A welding robot arm hangs from this fixed foot, which holds its first joint. Heights are from the mounting face, radii from the joint's axis.

- Mounting: four M16 on a 250 mm square; two 10 mm dowels 272 apart, 70 off the axis.
- Reducer: 176 mm in diameter, seated at 190, with eight M12 screws on a 140 circle, put in from the mounting side.
- Grease: air and old grease leave the reducer's seat at radius 32, and come out at the base's side, 180 high and 45 degrees from the stop pin, where an M10 plug shuts the way.
- Through the middle: a 44 mm cable tube, held by three M4 on a 60 circle and sealed under the roof by a 2 mm O-ring.
- Plugs: a 257 mm plate across the open foot, 12 deep, held by four M4, 240 apart the way the dowels lie and 48 the other way.
- A 44 x 116 mm circuit board, reached from the side opposite the stop pin. Its cover has six M4, in two rows 65 apart, with a pitch of 74.
- Stop pin: M16 with a 20 mm stud, 15 of it threaded, at 179 high, seated at radius 125; 9.7 kN sideways.
- Loads: 1,380 N m about the axis, 1.2 kN m tilting, 1.3 kN hanging.
- A finger sweeps radii 134 to 150 above 167.
- Zero: with the joint at zero, a 6 mm pin goes through the finger into the base, at 179 high, opposite the stop pin.
- 60 a year.

The part is a hollow drum with a heavy roof, a square foot and a side box. Cast iron gives that in one stiff piece, and sixty a year justify a sand pattern. It is cast foot down over one core, with draft and 3 mm of stock on the mounting face, the top and the box's front, and 2 mm under the roof and at the stop pin's seat.

The drum is about 255 mm across at the top, with a wall of about 14 mm, and stays inside the sweeping finger. A 3 mm deep recess of 176 mm centres the reducer. The roof under it is 20 mm thick for the M12 screws. It also takes the stop pin: the M16 thread runs 22 mm inward into the roof, where the wall alone would be too thin.

The foot is 300 mm square, and 25 thick under the spot-faced seats of the M16 screws. The box reaches 296 mm from the axis, and its 50 x 128 mm window lets the board in.

The part in CadQuery (millimetres):

```python
"""Base, drawn standing on its foot. Z = 0 is the mounting face, and Z runs toward the joint, which is downward in use."""

import math
import cadquery as cq

PITCH = {3: 0.5, 4: 0.7, 5: 0.8, 6: 1, 8: 1.25, 10: 1.5, 12: 1.75, 16: 2}
CLEAR = {3: 3.4, 4: 4.5, 5: 5.5, 6: 6.6, 8: 9, 10: 11, 12: 13.5, 16: 17.5}
STOCK = 3  # machining allowance of the castings
CORD_DEPTH = 1.6
CORD_ROOM = 5.5

J1_PIN_D = 6
J1_BUFFER = (26, 25, 16, 20)
STOP_Z = 179
STOP_FLAT = 125
BASE_FOOT, BASE_FOOT_T, BASE_D, BASE_WALL, BASE_H, BASE_ROOF = 300, 25, 255, 12, 193, 170
BASE_DOWELS, DOWEL_D = [(70, -136), (70, 136)], 10
BOX_W = 176
BOX_H = 90
BOX_OUT = 296
BOX_WINDOW = (50, 128)
BOX_MID = 45
CONNECTOR_D = 258
CONNECTOR_Z = 12
J1_Z = 190
J1_CARRIER = 176
TUBE_D = 44
VENT_R = 32
VENT_Z = 180
VENT_ANGLE = 45
VENT_D = 5
VENT_L = 104
BOX_FRONT = cq.Plane(origin=(-BOX_OUT, 0, BOX_MID), xDir=(0, 0, 1), normal=(-1, 0, 0))


def facing_up(z):
    return cq.Workplane("XY", origin=(0, 0, z))


def facing_down(z):
    return cq.Workplane(cq.Plane(origin=(0, 0, z), xDir=(1, 0, 0), normal=(0, 0, -1)))


def rounded(length, width, r):
    return cq.Sketch().rect(length, width).vertices().fillet(r)


def round_body(points, corner, r):
    """A round body from its half section (radius, z), with one corner rounded."""
    half = (
        cq.Sketch()
        .polygon([*points, points[0]])
        .vertices(cq.selectors.NearestToPointSelector((*corner, 0)))
        .fillet(r)
    )
    return cq.Workplane("XZ").placeSketch(half).revolve(360, (0, 0, 0), (0, 1, 0))


def tapped(m, depth):
    """A blind thread, and the core hole that runs on under it, as sizes for cboreHole."""
    return round(m - PITCH[m], 1), m, depth, depth + math.ceil(2 * PITCH[m])


def base_outside():
    foot = (
        facing_up(-STOCK)
        .placeSketch(rounded(BASE_FOOT, BASE_FOOT, 22))
        .extrude(BASE_FOOT_T + 2 * STOCK, taper=2)
    )
    body = round_body(
        [
            (0, 0),
            (BASE_D / 2 + 12, 0),
            (BASE_D / 2 + 11, BASE_FOOT_T + 4),
            (BASE_D / 2 + 3, BASE_FOOT_T + 20),
            (BASE_D / 2 - 1, BASE_H + STOCK),
            (0, BASE_H + STOCK),
        ],
        (BASE_D / 2 + 3, BASE_FOOT_T + 20),
        30,
    )
    length = BOX_OUT - 40
    side_box = (
        cq.Workplane("XY", origin=(-BOX_OUT - STOCK - 2 + length / 2, 0, -STOCK))
        .placeSketch(rounded(length, BOX_W + 4, 8))
        .extrude(BOX_H + STOCK, taper=1.5)
    )
    return (
        foot.union(body)
        .union(side_box)
        .edges()
        .filter(lambda e: abs(e.Center().z - BOX_H) < 0.1 and e.Center().x < -BASE_D / 2 - 10)
        .fillet(6)
    )


def base_room():
    """Open toward the foot, and on into the side box."""
    room = round_body(
        [
            (0, -30),
            (BASE_D / 2 - BASE_WALL + 3, -30),
            (BASE_D / 2 - BASE_WALL - 2, BASE_ROOF - 2),
            (0, BASE_ROOF - 2),
        ],
        (BASE_D / 2 - BASE_WALL - 2, BASE_ROOF - 2),
        14,
    )
    length = BOX_OUT - 40
    side_room = (
        cq.Workplane("XY", origin=(-BOX_OUT + BASE_WALL + length / 2, 0, -30))
        .placeSketch(rounded(length, BOX_W - 2 * BASE_WALL - 6, 10))
        .extrude(BOX_H + 30 - BASE_WALL - 4, taper=1.5)
    )
    window = (
        cq.Workplane(BOX_FRONT)
        .workplane(offset=12)
        .placeSketch(rounded(*BOX_WINDOW, 7))
        .extrude(-BASE_WALL - 20)
    )
    return room.union(side_room).union(window)


BASE_SPOT_D, ROOF_SPOT_D = 30, 176

# the casting, with the stock taken off the foot, the joint face and the box front
machined = cq.Workplane("XY", origin=(-BOX_OUT, 0, 0)).box(
    BOX_OUT + 200, 400, BASE_H, centered=(False, True, False)
)
part = base_outside().cut(base_room()).intersect(machined)

# seat of the joint carrier, with a lead-in at its mouth
carrier_seat = (
    cq.Workplane("XZ")
    .polyline(
        [
            (0, BASE_H),
            (J1_CARRIER / 2 + 0.5, BASE_H),
            (J1_CARRIER / 2, BASE_H - 0.5),
            (J1_CARRIER / 2, J1_Z),
            (TUBE_D / 2, J1_Z),
            (TUBE_D / 2, BASE_ROOF),
            (0, BASE_ROOF),
        ]
    )
    .close()
    .revolve(360, (0, 0, 0), (0, 1, 0))
)
part = part.cut(carrier_seat)

# roof
part = (
    part.copyWorkplane(facing_up(BASE_ROOF))
    .pushPoints([(0, 0)])
    .hole(ROOF_SPOT_D, 4)
    .copyWorkplane(facing_up(J1_Z))
    .polarArray(140 / 2, 22.5, 360, 8)
    .hole(CLEAR[12], J1_Z - BASE_ROOF)
    .copyWorkplane(facing_down(BASE_ROOF))
    .pushPoints([(0, 0)])
    .hole(TUBE_D + CORD_ROOM, CORD_DEPTH)
    .copyWorkplane(facing_down(BASE_ROOF))
    .polarArray(60 / 2, 0, 360, 3)
    .cboreHole(*tapped(4, 13))
)

# foot, side box and connectors
part = (
    part.copyWorkplane(facing_up(BASE_FOOT_T + 5))
    .rarray(250, 250, 2, 2)
    .cboreHole(CLEAR[16], BASE_SPOT_D, 5, BASE_FOOT_T + 5)
    .copyWorkplane(facing_down(0))
    .pushPoints(BASE_DOWELS)
    .hole(DOWEL_D, 14)
    .copyWorkplane(cq.Workplane(BOX_FRONT))
    .rarray(65, 74, 2, 3)
    .cboreHole(*tapped(4, 7))
    .copyWorkplane(facing_down(0))
    .pushPoints([(0, 0)])
    .hole(CONNECTOR_D, CONNECTOR_Z)
    .copyWorkplane(facing_down(CONNECTOR_Z))
    .rarray(48, 240, 2, 2)
    .cboreHole(*tapped(4, 8))
)

# stop and pin
stop_flat = cq.Workplane("XY", origin=(STOP_FLAT, 0, STOP_Z - J1_BUFFER[0] / 2 - 2)).box(
    10, 80, 40, centered=(False, True, False)
)
part = (
    part.cut(stop_flat)
    .copyWorkplane(cq.Workplane("YZ", origin=(STOP_FLAT, 0, STOP_Z)))
    .pushPoints([(0, 0)])
    .cboreHole(*tapped(J1_BUFFER[2], J1_BUFFER[3] + 2))
    .copyWorkplane(cq.Workplane("ZY", origin=(-BASE_D / 2, 0, STOP_Z)))
    .pushPoints([(0, 0)])
    .hole(J1_PIN_D, 12)
)

# vent
vent_x, vent_y = math.cos(math.radians(VENT_ANGLE)), math.sin(math.radians(VENT_ANGLE))
vent_mouth = BASE_D / 2 - 1 + 5
J1_VENT = cq.Plane(
    origin=(vent_mouth * vent_x, vent_mouth * vent_y, VENT_Z),
    xDir=(0, 0, 1),
    normal=(vent_x, vent_y, 0),
)
part = (
    part.copyWorkplane(cq.Workplane(J1_VENT))
    .pushPoints([(0, 0)])
    .cboreHole(8.5, 10, 20, VENT_L)
    .copyWorkplane(facing_up(J1_Z))
    .pushPoints([(VENT_R * vent_x, VENT_R * vent_y)])
    .hole(VENT_D, J1_Z - VENT_Z)
)

result = part
```
